Each arm of a six-rotor spraying drone ends in a tube that carries the rotor unit. Lengths are from the tube's root end.

- The rotor unit clamps on a plain round tube, 40 mm outside. Its shaft stands at 423 mm, 42 mm beyond the tube's tip.
- Thrust: up to 150 N upwards, 65 N in hover.
- The root is glued in a hinge with a 40.4 mm bore. A level 4 mm pin crosses both at 45 mm.
- A sealing bulkhead, made to suit the bore, is pushed in from the tip. A 2.9 mm screw from below holds it at 201.5 mm.
- The bore must be at least 34 mm, for coils of loose cable.
- Cables are drawn through it, and hands hold it when folding.
- Sun, fertiliser and hosing. It is replaced with its arm after a crash, so it should be cheap, and light.
- 18,000 a year.

The rotor's clamp fixes the outside at 40 mm, which leaves wall and material. Aluminium 6061-T6 with a 1 mm wall has a section modulus of 1,165 mm³. Even if the tube alone carried the whole moment at its root, 150 × 0.423 = 63.5 N m, it would see 54 MPa, far below yield. It weighs 126 g. Carbon fibre would save some 50 g a tube but makes a dearer spare.

The tube is 381 mm long, sawn from stock, faced and anodised. Both ends are chamfered by 0.3 mm inside and out, so they cut neither cable nor hand.

The 4.1 mm pin hole runs level through both walls, on the neutral axis for lift. The 3.4 mm screw hole has to be underneath, in the stressed fibre. There the moment is down to 33 N m, or 28 MPa before the hole's own peak. It goes through the lower wall only.

The part in build123d (millimetres):

```python
"""Outer tube. z runs from its root end to its tip, and +x is up. TIP_X, HINGE_X and BULKHEAD_X count from the drone's centre."""

from build123d import *

TIP_X = 772
HINGE_X = 390  # outer face of the hinge flange; sizes along the hinge count from here
EDGE_BREAK = 0.3  # on cut edges that a hand or a cable meets
M3_CLEAR = 3.4
OUTER_D, OUTER_WALL = 40, 1
SHELL_START = 1
PIN_X = 46
PIN_HOLE = 4.1
BULKHEAD_X = 605
BULKHEAD_SCREW = -12.5
OUTER_L = TIP_X - HINGE_X - SHELL_START
BULKHEAD_HOLE = BULKHEAD_X + BULKHEAD_SCREW - HINGE_X - SHELL_START  # along the outer tube
ON_BASE = (Align.CENTER, Align.CENTER, Align.MIN)


def plain_tube(diameter, wall, length):
    with BuildPart() as tube:
        with BuildSketch():
            Circle(diameter / 2)
            Circle(diameter / 2 - wall, mode=Mode.SUBTRACT)
        extrude(amount=length)
    return tube.part


with BuildPart() as tube:
    add(plain_tube(OUTER_D, OUTER_WALL, OUTER_L))
    chamfer(tube.edges().filter_by(GeomType.CIRCLE), EDGE_BREAK)
    with Locations((0, 0, PIN_X - SHELL_START)):
        Cylinder(PIN_HOLE / 2, OUTER_D, rotation=(90, 0, 0), mode=Mode.SUBTRACT)
    with Locations((0, 0, BULKHEAD_HOLE)):
        Cylinder(M3_CLEAR / 2, OUTER_D, rotation=(0, -90, 0), align=ON_BASE, mode=Mode.SUBTRACT)  # underneath, for the bulkhead's screw

result = tube.part
```
